- Closes the end of a welded steel cable box. It comes off so that a fitter can reach the earth terminals inside.
- Datum: middle of the bottom edge, outer face of the panel.
- Box body: 432 mm wide, 406 mm high. M5 nuts sit in its flanges at x = ±204, z = 35, 116, 197, 278 and 359, and at z = 12, x = ±61 and ±183. Welding may leave a nut 0.5 mm out of place.
- The body's top rims reach 20 mm in from each side.
- The lid lies on top at z = 406 and needs two M5 threads in this panel, at x = ±135, 12 mm behind the outer face.
- Handling loads only; indoors.
- 1,000 a year.

One flat sheet with one fold answers this: 2 mm DC01, laser-cut, bent and painted.

The sheet covers the body's full 432 x 406 mm. Its top edge folds inward to a rim 20 mm deep, which carries the lid's two clinch nuts. The rim is 390 mm wide, so it drops between the body's side rims with 1 mm at each end. Reliefs 5 mm deep free the fold from the corners, which stay at full height and close the ends of the side rims.

The 14 screw holes are 6.6 mm for M5 screws. That gives 0.8 mm of play every way, more than the 0.5 mm a welded nut may stray. A pan head of 9.5 mm still covers the hole.

The part in build123d (millimetres):

```python
"""End panel."""

from build123d import *

THICK = 2  # sheet
CLEAR_M6 = 6.6
CLINCH_M5 = 6.4
BOX_W = 432
BOX_H = 406
RIM = 20
RIM_SCREW = 12  # screw line from the outer face
PANEL_SCREW_Z, PANEL_PITCH_Z, PANEL_PITCH_X = 35, 81, 122
PANEL_SCREW_ZS = [PANEL_SCREW_Z + k * PANEL_PITCH_Z for k in range(5)]
PANEL_SCREW_XS = [(k - 1.5) * PANEL_PITCH_X for k in range(4)]
LID_SCREW_X = 135
SIDES = (-1, 1)


def across(y=0):
    """The upright plane at y, parallel to the panel's outer face; its sketch axes are x and z, and it faces -y."""
    return Plane.XZ.offset(-y)


def folded(points, thickness, plane, radius=None):
    """The section of a bent sheet whose middle line runs through the points."""
    with BuildSketch(plane) as section:
        with BuildLine():
            FilletPolyline(*points, radius=(radius or thickness) + thickness / 2)
        trace(line_width=thickness)
    return section.sketch


def drill(plane, spots, diameter, depth):
    """Holes square to the plane, reaching depth to both sides of it."""
    with BuildSketch(plane) as holes:
        with Locations(*spots):
            Circle(diameter / 2)
    extrude(holes.sketch, depth, both=True, mode=Mode.SUBTRACT)


PANEL_SCREWS = [(s * (BOX_W / 2 - RIM_SCREW), z) for s in SIDES for z in PANEL_SCREW_ZS] + [(x, RIM_SCREW) for x in PANEL_SCREW_XS]
END_LID_SCREWS = [(s * LID_SCREW_X, RIM_SCREW) for s in SIDES]
RELIEF = 2.5  # depth of the reliefs beside a flange, in thicknesses
PANEL_RIM_W = BOX_W - 2 * RIM - 2


def rim_line(thickness, start):
    return [(thickness / 2, start), (thickness / 2, BOX_H - thickness / 2), (RIM, BOX_H - thickness / 2)]


def end_wall(thickness):
    """Its outer face is y = 0; the rim turns in toward +y, between the rims of the sides."""
    relief = RELIEF * thickness
    with BuildPart() as panel:
        with BuildSketch(across()):
            with Locations((0, BOX_H / 2)):
                RectangleRounded(BOX_W, BOX_H, THICK)
            with Locations((0, BOX_H)):
                Rectangle(PANEL_RIM_W + 2 * thickness, 2 * relief, mode=Mode.SUBTRACT)
        extrude(amount=-thickness)
        extrude(folded(rim_line(thickness, BOX_H - relief), thickness, Plane.YZ), PANEL_RIM_W / 2, both=True)
    return panel.part


with BuildPart() as panel:
    add(end_wall(THICK))
    drill(across(), PANEL_SCREWS, CLEAR_M6, THICK)  # wide, to suit a welded body
    drill(Plane.XY.offset(BOX_H), END_LID_SCREWS, CLINCH_M5, THICK)

result = panel.part
```
